The seedling tray of a transplanter has two cross shafts, each carrying twelve rubber rollers for the feed belts. Measured from the tray's middle, plain bushes of 16.1 mm bore with inner flanges fill the space from 899 to 907 mm at both ends. Plastic forks 16.2 mm wide steady the shaft at 300 and 600 mm on each side. The rollers grip a 16 mm diameter, and on one of the two shafts a one-way clutch ring of 16 mm bore is pressed on at 450 mm. Allow 100 N of pull from each belt and 10 N m of feed torque. The shaft must not wander endwise. It lives under wet soil; 4,000 a year.

Rollers, clutch, forks and bushes all want 16 mm, so one plain ground bar to h6 runs through them all and needs no turned seats. By itself it doesn't hold the clutch, though: a ring with the usual bore, 0 to 8 µm under 16 mm, sits anywhere from 8 µm tight to 11 µm loose on h6, and 10 N m needs about 6 µm of grip. Merely pressed on, the ring can slip and stop the feed, so I also have it bonded to the degreased bar with retaining compound and activator, laid on thinly to keep it out of the clutch's rollers. Over the ring's 16 mm width the bond sees only 1.6 MPa, and such compounds hold more than 10. I use stainless 303, because water drips from the mats all day and the steel still drills easily.

Bending decides, not torque. Between the two inner forks the shaft spans 600 mm and carries four belts: at 100 N each the middle sees 30 N m, or 30,000 / 402 mm³ = 75 MPa, and sags by about 2 mm. The 10 N m of feed adds only 12 MPa of shear.

The bar is sawn to 1,814 mm, flush with the bushes' outer ends. A 4 mm cross hole 896.7 mm from the middle on each side takes a pin, which runs 0.3 mm inside the bush's flange and keeps the shaft from wandering.

CAD program (build123d, mm):

```python
"""Roller shaft."""

import math
from collections import namedtuple
from functools import cache, wraps
from types import SimpleNamespace
from build123d import *

Y = Vector(0, 1, 0)
Z = Vector(0, 0, 1)
O = Vector(0, 0, 0)
SIDES = (-1, 1)  # left, right
PITCH = {4: 0.7, 5: 0.8, 6: 1, 8: 1.25, 10: 1.5, 12: 1.75, 16: 2}  # metric coarse


def sin(degrees):
    return math.sin(math.radians(degrees))


def tan(degrees):
    return math.tan(math.radians(degrees))


class Sizes(SimpleNamespace):
    def __deepcopy__(self, memo):
        return self


def noted(part, like=None, **sizes):
    """Keeps with a piece the sizes that its programs are written from."""
    part.sizes = Sizes(**{**(vars(like.sizes) if like else {}), **sizes})
    return part


Bore = namedtuple("Bore", "at way d depth kind", defaults=["drill"])  # kind: drill, ream, tap (through), blind (tapped), or the insert that goes into it


def bores(points, direction, d, depth, kind="drill"):
    return [Bore(Vector(*p), Vector(direction), d, depth, kind) for p in points]


def drill(holes):
    """Takes the holes out of the piece that is being built."""
    tools = []
    for h in holes:
        tools.append(Solid.make_cylinder(h.d / 2, h.depth, Plane(h.at, z_dir=h.way)))
        if h.kind == "blind":
            tools.append(Solid.make_cylinder((h.d - PITCH[h.d]) / 2, 2 * PITCH[h.d], Plane(h.at + h.way * h.depth, z_dir=h.way)))
    if tools:
        add(tools, mode=Mode.SUBTRACT)


def outline(points):
    """A flat face through corners (x, y) or (x, y, radius)."""
    edges, ends = [], []
    for k, p in enumerate(points):
        a, b, c = (Vector(q[0], q[1]) for q in (points[k - 1], p, points[(k + 1) % len(points)]))
        u, v, r = (a - b).normalized(), (c - b).normalized(), p[2] if len(p) > 2 else 0
        half = math.degrees(math.acos(max(-1, min(1, u.dot(v))))) / 2
        ends.append((b + u * (r / tan(half)), b + v * (r / tan(half))) if r else (b, b))
        if r:
            edges.append(Edge.make_three_point_arc(ends[-1][0], b + (u + v).normalized() * (r / sin(half) - r), ends[-1][1]))
    edges += [Edge.make_line(a[1], b[0]) for a, b in zip(ends, ends[1:] + ends[:1]) if (a[1] - b[0]).length > 1e-6]
    face = Face(Wire(edges))
    return face if face.normal_at().Z > 0 else -face


def oblong(x0, y0, x1, y1, r=0):
    return outline([(x0, y0, r), (x1, y0, r), (x1, y1, r), (x0, y1, r)])


def sawn(section, length, holes=(), mitres=(0, 0)):
    """Stock from z = 0 to length; a mitre moves its cut along z with x."""
    kind, more = section["type"], 0 if mitres == (0, 0) else section.get("w", section.get("d"))
    with BuildPart() as p:
        with BuildSketch(Plane.XY.offset(-more)):
            if kind in ("round", "tube"):
                Circle(section["d"] / 2)
            elif kind == "hex":
                RegularPolygon(section["af"] / 2, 6, major_radius=False)
            elif kind == "polygon":
                add(outline(section["outline"]))
            else:
                add(oblong(-section["w"] / 2, -section["h"] / 2, section["w"] / 2, section["h"] / 2, section["r"]))
            if kind == "tube":
                Circle(section["d"] / 2 - section["wall"], mode=Mode.SUBTRACT)
            if kind == "box":
                RectangleRounded(section["w"] - 2 * section["wall"], section["h"] - 2 * section["wall"], section["r"] - section["wall"], mode=Mode.SUBTRACT)
        extrude(amount=length + 2 * more)
        if more:
            split(bisect_by=Plane(O, z_dir=(-tan(mitres[0]), 0, 1)), keep=Keep.TOP)
            split(bisect_by=Plane((0, 0, length), z_dir=(-tan(mitres[1]), 0, 1)), keep=Keep.BOTTOM)
        drill(holes)
    return noted(p.part, stock=section, length=length, mitres=mitres, holes=holes)


def piece(make, entry):
    make = wraps(make)(cache(make))
    make.title = " ".join(w.upper() if w[0] == "m" and w[1:2].isdigit() and i else w for i, w in enumerate(make.__name__[5:].split("_"))).replace("X", "x")
    make.title = make.title[0].upper() + make.title[1:]
    make.entry = entry
    return make


def made(material, finish, **more):
    return lambda make: piece(make, {"folder": make.__name__[5:], "material": material, "finish": finish, **more})


def across(d, size, z, direction=Y):
    """A cross hole through a round of that size."""
    return bores([Z * z - direction * (size / 2)], direction, d, size)


ROW, ROWS = 300, 6
TRAY_HALF = ROWS * ROW / 2
ROLLER_PIN = TRAY_HALF - 3.3


@made("stainless steel 303", "stainless steel")
def make_roller_shaft():
    """Ground bar, h6. It lies along z from its left end; the tray's middle is at z = 907.
    The clutch's ring, 450 from the middle on one of the two shafts, is bonded on with retaining compound and activator."""
    return sawn({"type": "round", "d": 16}, 2 * TRAY_HALF + 14, [h for s in SIDES for h in across(4, 16, TRAY_HALF + 7 + s * ROLLER_PIN)])


result = make_roller_shaft()
```
